A drone's payload and batteries hang from two cross bars on the floor of its battery box. Design the bar; distances are from its middle.

It lies on a 3 mm floor, between side walls 254 mm apart. At ±121.5 mm a 10 mm square post stands on it, held by an M4 screw that passes up through floor and bar. The door shuts against the posts' faces, so the bar must not stand proud of them. At ±80 mm the customer's M5 screws come up from below and need a thread. Battery rails rest on top, with M3 screws from above at ±112.5 mm. One M3 screw from below at the middle holds the bar to the floor.

In level flight each M5 point carries 49 N and each rail point 27 N; gusts triple that. No more than 15 mm of height is free under the rails. We need 400 a year.

This is a short beam with its loads near the supports, so plain bar is enough. I saw it from 10 x 12 mm 6061, 253 mm long, and drill it in a jig.

The 10 mm width matches the posts, so the door closes on a flush line. The 12 mm stands upright, where it counts in bending, and gives the M5 screws 7 mm of thread in blind holes.

The weakest section is at an M5 hole. Counted as if the hole went right through, 5 mm of width is left: 5 x 12²/6 = 120 mm³. Each post takes 49 + 27 = 76 N, and the moment there is 76 x 41.5 - 27 x 32.5 = 2280 N mm. That gives 19 MPa in level flight and 57 MPa in a gust, well within 6061.

All seven holes are drilled from below. Five go straight through, and the two for M5 are blind. The end holes are 4.5 mm clearance for the posts' screws; the rest are threaded.

The M5 holes are blind because the battery tray slides only 4 mm above the bar. If they were open at the top, a customer's screw that is too long would jam the tray or be driven up against it, and over the front bar a lithium pack lies on that tray. So both are drilled 9.5 mm deep from below and tapped 7 mm. That leaves a roof of 1.2 mm over the drill's point, and 7 mm of thread is still ample for the 147 N of a gust. With the 3 mm floor, a customer's screw may reach 10 mm in from the floor's underside; a longer one bottoms before it clamps the payload.

The model, in FreeCAD:

```python
"""Floor bearer. Built standing on one end, at z = 0, so its middle is at z = BEARER_L / 2. Its top faces +y."""

import FreeCAD as App
import Part
from FreeCAD import Vector

CLEAR = {2.5: 2.9, 3: 3.4, 4: 4.5, 5: 5.5}
WALL_T = 2
BOX_X = 128
DOOR_POST = 10
DOOR_POST_X = BOX_X - WALL_T / 2 - DOOR_POST / 2 - 0.5
BEARER_W, BEARER_H, BEARER_L = 10, 12, 2 * DOOR_POST_X + DOOR_POST  # they carry packs and payload out to the posts
HARD_POINT_X = 80
HARD_POINT_HOLE = [(5, 7), (4.2, 9.5)]  # M5 thread and its core: across, deep. Blind, so that no screw reaches the battery tray
RAIL_X = 116
RAIL_SCREW_IN = 3.5


def drill(part, points, way, d, depth):
    """Holes in the part, from faces that look that way."""
    for p in points:
        part = part.cut(Part.makeCylinder(d / 2, depth, Vector(*p), Vector(*way) * -1))
    return part


BEARER_HOLES = [(0, 3), *((s * x, d) for s in (-1, 1) for x, d in ((RAIL_X - RAIL_SCREW_IN, 3), (DOOR_POST_X, CLEAR[4])))]  # those that go through

bar = Part.makeBox(BEARER_W, BEARER_H, BEARER_L, Vector(-BEARER_W / 2, -BEARER_H / 2, 0))
for x, d in BEARER_HOLES:
    bar = drill(bar, [(0, BEARER_H / 2, BEARER_L / 2 + x)], (0, 1, 0), d, BEARER_H)
for d, depth in HARD_POINT_HOLE:
    bar = drill(bar, [(0, -BEARER_H / 2, BEARER_L / 2 + s * HARD_POINT_X) for s in (-1, 1)], (0, -1, 0), d, depth)

result = bar
Part.show(result)
```
